Rubber valve flaps in a vacuum pump tire quickly if they are thrown wide open. Design the piece that holds one down and limits its lift.

- Flap: 2 mm rubber, 26 mm wide, from 6 mm behind its screw line to 26 mm in front.
- Port under the flap: 12 mm, centred 16 mm in front of the screws.
- Screws: two, 14 mm apart, with a shoulder 5.5 mm in diameter and 3.1 mm high that seats on the iron face; heads 8.5 mm.
- The flap's heel should be squeezed by about 20%.
- Lift at the port's centre: about 2 mm, with the flap curving gently.
- Room: 28 mm wide, 25 mm above the iron face.
- Lies under oil at 70 °C; 48 strokes a second. 6,000 a year.

The shoulder fixes the thickness: 3.1 mm less a rubber heel pressed to 1.6 mm leaves 1.5 mm of sheet. DC01 bends well and needs no coating in oil. It is laser cut, bent once and tumbled, so no burr cuts the rubber.

The plate has the flap's width, 26 mm, and supports it to the tip. Its heel stays flat until 7 mm in front of the screws, which clears the 8.5 mm heads and keeps the 5.8 mm holes 4 mm away from the bend. From there it rises at 15°. Over the port's centre its underside is 3.9 mm above the iron, so a 2 mm flap can lift 1.9 mm. The outside of the bend has a 3 mm radius, and the flap rolls up over it instead of folding at a corner.

The model, in CadQuery:

```python
"""Flap stop. Clamps the flap's heel; its raised tongue limits the lift.

The origin is on the screw line at the heel's underside, 1.6 mm above the iron face.
"""

import math

import cadquery as cq

VALVE_SCREWS = (-7, 7)
FLAP_W = 26
FLAP_L = 32
FLAP_HEEL = 6
STOP_T = 1.5
STOP_FLAT = 7
STOP_ANGLE = 15
FLAP_HOLE = 5.8
BEND_R = 1.5

tongue = FLAP_L - FLAP_HEEL - STOP_FLAT
outer_r = BEND_R + STOP_T
angle = math.radians(STOP_ANGLE)

result = (
    cq.Workplane("YZ")
    .moveTo(-FLAP_HEEL, 0)
    .lineTo(STOP_FLAT, 0)
    .tangentArcPoint((outer_r * math.sin(angle), outer_r * (1 - math.cos(angle))))
    .polarLine(tongue, STOP_ANGLE)
    .polarLine(STOP_T, STOP_ANGLE + 90)
    .polarLine(tongue, STOP_ANGLE + 180)
    .tangentArcPoint((STOP_FLAT, STOP_T), relative=False)
    .lineTo(-FLAP_HEEL, STOP_T)
    .close()
    .extrude(FLAP_W / 2, both=True)
    .faces("<Z")
    .workplane(origin=(0, 0, 0))
    .pushPoints([(s, 0) for s in VALVE_SCREWS])
    .hole(FLAP_HOLE)
)
```
